The fixed ring of a 5:1 planetary stage is also the housing between an angle gearbox and an output flange. Take its gearbox-side end as datum. There it fits over a 57.98 mm pilot, 10 mm long, with four radial M4 threads 5.5 mm from the datum. At 42 mm it meets the flange, whose 57.98 mm spigot enters 9 mm and carries an O-ring; the flange has four M4 threads on a 69 mm circle, 22.5 degrees anticlockwise from the radial ones as seen from the flange, and a 4 mm dowel on the same circle, midway between two of them. Its screws must go in from the datum end. Three planets, module 0.7 with 27 teeth, run from 10.9 to 23.9 mm on centres 15.75 mm off the axis, round an 18-tooth sun. The teeth take 24 Nm, reversing, and the ring passes a further 6 Nm from gearbox to flange. Its outside may reach 90 mm. Grease must stay in, and 2,000 are made a year.

The planets' size and orbit fix 72 internal teeth. They carry 24 / 3 / 0.0252 = 317 N at each planet, low enough for tempered 42CrMo4. Leaving the teeth unquenched keeps the ring round.

- The tooth roots lie at 52.15 mm, inside the 58 mm registers at both ends, so a broach passes straight through.
- The teeth are 15 mm long and reach 0.4 and 1.6 mm beyond the planets at the two ends.
- An outside of 80 mm leaves an 11 mm wall over the registers, with the flange screws in its middle.
- Those screws pass through 4.5 mm holes, their heads 10 mm deep in counterbores. The gearbox then covers them.
- Four countersunk radial holes take the screws into the pilot.
- The flange's O-ring keeps the grease in at one end. At the other the pilot has 0.02 mm of play and no seal, so it is set in medium-strength retaining compound, which also spares the radial screws from bending.

The blank is turned, the registers are ground so that both neighbours share one axis, and the ring is blackened against rust.

CAD program (CadQuery, mm):

```python
"""Ring gear."""

import math
import cadquery as cq

EDGE, LEAD = 0.3, 0.5  # broken edge, lead-in
CLEAR = {2.5: 2.9, 3: 3.4, 4: 4.5, 5: 5.5, 6: 6.6}
DOWEL_D = 4
REGISTER_D = 58
OUT_PILOT_L = 10
RECESS_PLAY = 0.5
GEAR_D = 80
RING_L = 42
RADIAL_Z, RADIAL_SINK, SUNK_HEAD = 5.5, 0.3, 9  # countersunk screws into the angle housing
MODULE = 0.7
SUN_Z = 18
PLANET_Z = 27
BACKLASH = 0.015
RING_Z = SUN_Z + 2 * PLANET_Z
RING_PCD = 69
RING_SCREW_AT = 22.5
RING_DOWEL_AT = 67.5
RING_CBORE = 7.5
RING_SEAT = 10
RING_TEETH_L, RING_DOWEL_L = 15, 12
RING_TEETH_Z = OUT_PILOT_L + RECESS_PLAY
RING_LEAD = 0.8


def polar(r, angle):
    return r * math.cos(math.radians(angle)), r * math.sin(math.radians(angle))


def circle_of(d, count=4, start=45):
    return [polar(d / 2, start + k * 360 / count) for k in range(count)]


def flank(module, teeth, thinning, radii):
    """(r, half the tooth's angle) along a 20 degree involute."""
    pitch_r, pressure = module * teeth / 2, math.radians(20)
    base = pitch_r * math.cos(pressure)
    half = (math.pi * module / 2 - thinning) / (2 * pitch_r) + math.tan(pressure) - pressure
    return [(r, math.degrees(half - math.tan(a := math.acos(base / r)) + a)) for r in radii]


def toothed(module, teeth, thinning, root_d, tip_d):
    """The outline of a spur gear with a tooth on +x."""
    root, tip = root_d / 2, tip_d / 2
    (_, low), (middle, mid), (_, high) = flank(module, teeth, thinning, (root, (root + tip) / 2, tip))
    step = 360 / teeth
    gear = cq.Workplane("XY").moveTo(*polar(root, -low))
    for k in range(teeth):
        at = k * step
        gear = (
            gear.threePointArc(polar(middle, at - mid), polar(tip, at - high))
            .threePointArc(polar(tip, at), polar(tip, at + high))
            .threePointArc(polar(middle, at + mid), polar(root, at + low))
            .threePointArc(polar(root, at + step / 2), polar(root, at + step - low))
        )
    return gear.close()


RING_TOOTHING = (MODULE, RING_Z, -BACKLASH, MODULE * (RING_Z - 2) - 0.2, MODULE * (RING_Z + 2.5))
RING_SCREWS = circle_of(RING_PCD, 4, RING_SCREW_AT)
RING_DOWEL = polar(RING_PCD / 2, RING_DOWEL_AT)

outer_r, register_r, bore_r = GEAR_D / 2, REGISTER_D / 2, MODULE * (RING_Z - 2) / 2
half_section = [
    (outer_r - EDGE, 0),
    (outer_r, EDGE),
    (outer_r, RING_L - EDGE),
    (outer_r - EDGE, RING_L),
    (register_r + RING_LEAD, RING_L),
    (register_r, RING_L - RING_LEAD),
    (register_r, RING_TEETH_Z + RING_TEETH_L),
    (bore_r, RING_TEETH_Z + RING_TEETH_L),
    (bore_r, RING_TEETH_Z),
    (register_r, RING_TEETH_Z),
    (register_r, LEAD),
    (register_r + LEAD, 0),
]

ring = (
    cq.Workplane("XZ")
    .polyline(half_section)
    .close()
    .revolve(360, (0, 0, 0), (0, 1, 0))
    .cut(toothed(*RING_TOOTHING).extrude(RING_L))
)

screws = cq.Workplane("XY").pushPoints(RING_SCREWS)
ring = ring.cut(screws.circle(CLEAR[4] / 2).extrude(RING_L))
ring = ring.cut(cq.Workplane("XY").pushPoints(RING_SCREWS).circle(RING_CBORE / 2).extrude(RING_SEAT))

ring = (
    ring.copyWorkplane(cq.Workplane("XY", origin=(0, 0, RING_L)))
    .pushPoints([RING_DOWEL])
    .cskHole(DOWEL_D + 0.02, DOWEL_D + 2 * EDGE, 90, depth=RING_DOWEL_L / 2 + 1)
)

for x, y in circle_of(GEAR_D, 4, 0):
    side = cq.Plane(origin=(x, y, 0), xDir=(-y, x, 0), normal=(x, y, 0))
    ring = (
        ring.copyWorkplane(cq.Workplane(side))
        .pushPoints([(0, RADIAL_Z)])
        .cskHole(CLEAR[4], SUNK_HEAD + 2 * RADIAL_SINK, 90, depth=(GEAR_D - REGISTER_D) / 2 + 1)
    )

result = ring
```
